A robot's turret turns 180° either way from its middle. This part stops it 2° beyond both ends: the turret's dog comes to it from either side, tips it over and is then held by it.

Datum: the pivot's centre, 123.5 mm from the turret's axis; x radial, y along the dog's path, z up.

- It swings on a fixed 8 mm pin along x, 26.5° to either side. This pivot is a slotted spring pin, 8.5 to 8.8 mm when free, which its hole on each side of the slot holds to 8 mm.
- It stands in a slot 19 mm along x and 30 mm along y, with its floor at z = -14.
- At each end it lies in a steel seat with a hollow of 20 mm diameter, which supports it up to z = 18.
- The dog's lower edge is at z = 45. Other turret parts begin at z = 72.
- The drive pushes with up to 1225 N m.
- A full-speed blow of about 400 J may bend it but must not snap it.
- Splashed water reaches it.
- 600 a year.

The drive's 1225 N m at 123.5 mm is 9.9 kN along the dog's path, or 11.1 kN square to the leaning pin. The dog touches it about 21 mm beyond the seat's edge, so it must bear 235 N m in bending.

An 18 mm round bar fits the 19 mm slot and the 20 mm hollows. Its section modulus is 573 mm³, which gives 410 MPa. Quenched and tempered 42CrMo4 yields at about 750 MPa in this size, and it is tough enough to bend under the blow.

The pin reaches 68 mm above the pivot. The dog's edge meets it at 46 mm, so 22 mm is left beyond the contact, and upright it stays below z = 72. It ends 10 mm below the pivot; with 1 mm chamfers, its lower corner swings at 12.8 mm and clears the floor at 14.

Within the slot the spring pivot can open toward its free 8.8 mm, and it would grip in a cross hole of 8.2 mm. The hole is therefore drilled 9 mm, which clears the pivot by at least 0.2 mm. The 0.5 mm that the stop pin can then drop brings its lower corner to 13.3 mm, still clear of the floor.

The stop pin is a turned bar with one drilled hole, blackened. Blackening alone does not keep rust off where water splashes, so the pin and its hole must be greased when fitted. At each service the pivot stays in: the pin is greased again from above, and oil run down its sides reaches the hole.

The part in CadQuery (millimetres):

```python
"""J1 stop pin."""

import cadquery as cq

STOP_PIN = (18, 10, 68)
PIVOT_PIN = (8, 45, 1.5)

STOP_PIN_HOLE = PIVOT_PIN[0] + 1  # the spring pivot can open to 8.8 within the slot

result = (
    cq.Workplane("XY", origin=(0, 0, -STOP_PIN[1]))
    .circle(STOP_PIN[0] / 2)
    .extrude(STOP_PIN[1] + STOP_PIN[2])
    .edges("%CIRCLE")
    .chamfer(1)
    .cut(cq.Workplane("YZ").circle(STOP_PIN_HOLE / 2).extrude(STOP_PIN[0], both=True))
)
```
